The right jaw of a gripper needs a steel target for an M12 inductive switch that looks upward.

Take the jaw post's rear face as the mounting plane, and the post's centreline and the jaw's sole as zero. The post is 12 mm wide, with two M4 threads on its centreline at heights 35.5 and 43.5.

With a blank gripped, the switch's axis is 37.5 mm outboard and 4.75 mm in front of the mounting plane. Its face can be set to suit a target at about height 18. Opening carries the post 9.8 mm outward, and the target must then leave most of the switch uncovered. The switching point must be adjustable by a few millimetres.

The gripper body's top is at height 19 and ends 18 mm outboard when gripping; keep clear of it. The part carries only its own weight, in coolant. We make 300 a year.

The target has to hang beside the body, while its screws are on the post above. A flat arm with a tab bent forward at its outer end does this in one piece of 1.5 mm S355, laser-cut, bent and blackened.

The arm is 53 mm long and 33.5 mm high. Its lower edge is at height 21, 2 mm above the body. The tab's underside is at 18, but only outboard of the body's end.

The tab is 15 mm long, from 31 to 46 mm outboard. It covers the full length of the 12 mm switch while gripping. With the jaw open, only 2.7 mm still overlaps. It reaches 10 mm forward of the mounting plane, over most of the switch's width.

Two slots for the M4 screws allow 5 mm of adjustment along the jaw's travel. The upper corners are rounded to 3 mm.

The model, in OpenSCAD:

```openscad
// Flag. Zero is the arm's lower inner corner, on the mounting plane: x outboard, y to the rear, z up.
// This corner sits 7 mm inboard of the post's centreline and 21 mm above the jaw's sole.

$fn = 96;

CLEARANCE_4 = 4.5;
POST_W = 12;
FLAG_HOLES = [35.5, 43.5];
FLAG_T = 1.5;
FLAG_R = 1.5;
FLAG_L = 53;
FLAG_H = 33.5;
FLAG_CORNER = 3;
FLAG_X = -13;  // the corner, from the post's outer face
FLAG_Z = 21;
TAB_W = 15;
TAB_L = 10;
FLAG_ADJUST = 5;  // slots for setting the switching point
FLAG_SLOTS = [for (z = FLAG_HOLES) [-POST_W / 2 - FLAG_X, z - FLAG_Z]];
eps = 0.01;

module slot(length, d) {
    hull()
        for (x = [-length / 2, length / 2])
            translate([x, 0]) circle(d = d);
}

module plate() {
    difference() {
        hull() {
            square([FLAG_L, FLAG_H - FLAG_CORNER]);
            for (x = [FLAG_CORNER, FLAG_L - FLAG_CORNER])
                translate([x, FLAG_H - FLAG_CORNER]) circle(FLAG_CORNER);
        }
        for (p = FLAG_SLOTS)
            translate(p) slot(FLAG_ADJUST, CLEARANCE_4);
    }
}

module tab() {
    translate([-FLAG_R, 0])
        intersection() {
            difference() {
                circle(FLAG_R + FLAG_T);
                circle(FLAG_R);
            }
            translate([0, -TAB_L]) square(TAB_L);
        }
    translate([-TAB_L, -FLAG_R - FLAG_T])
        square([TAB_L - FLAG_R, FLAG_T]);
    // root, runs into the plate
    square([FLAG_T, eps]);
}

union() {
    translate([0, FLAG_T, 0])
        rotate([90, 0, 0])
            linear_extrude(FLAG_T) plate();

    // tab, bent forward
    translate([FLAG_L - TAB_W, 0, 0])
        rotate([90, 0, 90])
            linear_extrude(TAB_W) tab();
}
```
